Our camera hangs from the lower end of a vertical mast, and this piece joins the two. Origin: the middle of the mast's cut end, which is 60 mm square and must sit flat on your part.

Two side plates, bolted to the mast, reach down 24 mm past it with their inner faces 60 mm apart. Each has two holes for M5 screws, 12 mm below the origin and 15 mm either side of the middle, with 14 mm under the screw's head.

Below hangs the camera's round adapter, 66 mm across, with M5 threads on a 52 mm circle at 60, 120, 240 and 300° from the line between the side plates. The camera's plug, 15 mm in diameter, stands up through the middle into the mast.

Payload is 5 kg, outdoors. A safety wire from the camera also needs an anchor. 30 a year.

It is a solid block, 60 x 64 x 24 mm, milled from 6061 plate. The 60 fits between the side plates, and 24 puts their screws at mid-thickness. With 5 kg to carry, stress decides nothing; the threads and screw heads need the depth.

The side screws enter blind M5 threads in the block's edges, 11 mm of engagement with 25 mm screws. They lie across the load, so the payload can't pull them out along their thread.

The adapter's four screws go in from above. Their heads sit in 7 mm counterbores, 2 mm below the surface, and the mast's end rests flat on the block. A 20 mm hole in the middle lets the 15 mm plug through, so the camera can be unplugged from below. One more M5 thread in the front face holds the safety wire, independent of the adapter and its screws.

CAD program (CadQuery, mm):

```python
"""Mast foot."""

import math
import cadquery as cq

BOTH = (-1, 1)
MAST_W = 60
MAST_SLOT = 15
FOOT_D = 64
FOOT_T = 24
FOOT_GRIP = 14
PLUG_D = 15

# M5 screws
SCREW_D = 5
PITCH = 0.8
TAP_DRILL = 4.2
CLEARANCE = 5.5
COUNTERBORE = 9.5
CHEEK_SCREW_LENGTH = 25
WIRE_SCREW_LENGTH = 8
ADAPTER_SUNK = 7


def ring(radius, angles):
    return [(radius * math.cos(math.radians(a)), radius * math.sin(math.radians(a))) for a in angles]


def tap(body, side, points, length):
    """Threads under the clamped piece: blind with the tap drill three pitches deeper."""
    return (
        body.faces(side)
        .workplane(origin=(0, 0, -FOOT_T / 2))
        .pushPoints(points)
        .cboreHole(TAP_DRILL, SCREW_D, length + 2 * PITCH, depth=length + 5 * PITCH)
    )


foot = (
    cq.Workplane("XY")
    .box(MAST_W, FOOT_D, FOOT_T)
    .translate((0, 0, -FOOT_T / 2))
    .faces(">Z")
    .workplane(origin=(0, 0, 0))
    .hole(PLUG_D + 5)  # the camera's plug
    .faces(">Z")
    .workplane(origin=(0, 0, 0))
    .pushPoints(ring(26, (60, 120, 240, 300)))
    .cboreHole(CLEARANCE, COUNTERBORE, ADAPTER_SUNK)
)

cheek_points = [(t * MAST_SLOT, 0) for t in BOTH]
for side in ("<X", ">X"):
    foot = tap(foot, side, cheek_points, CHEEK_SCREW_LENGTH - FOOT_GRIP)
foot = tap(foot, "<Y", [(0, 0)], WIRE_SCREW_LENGTH)

result = foot
```
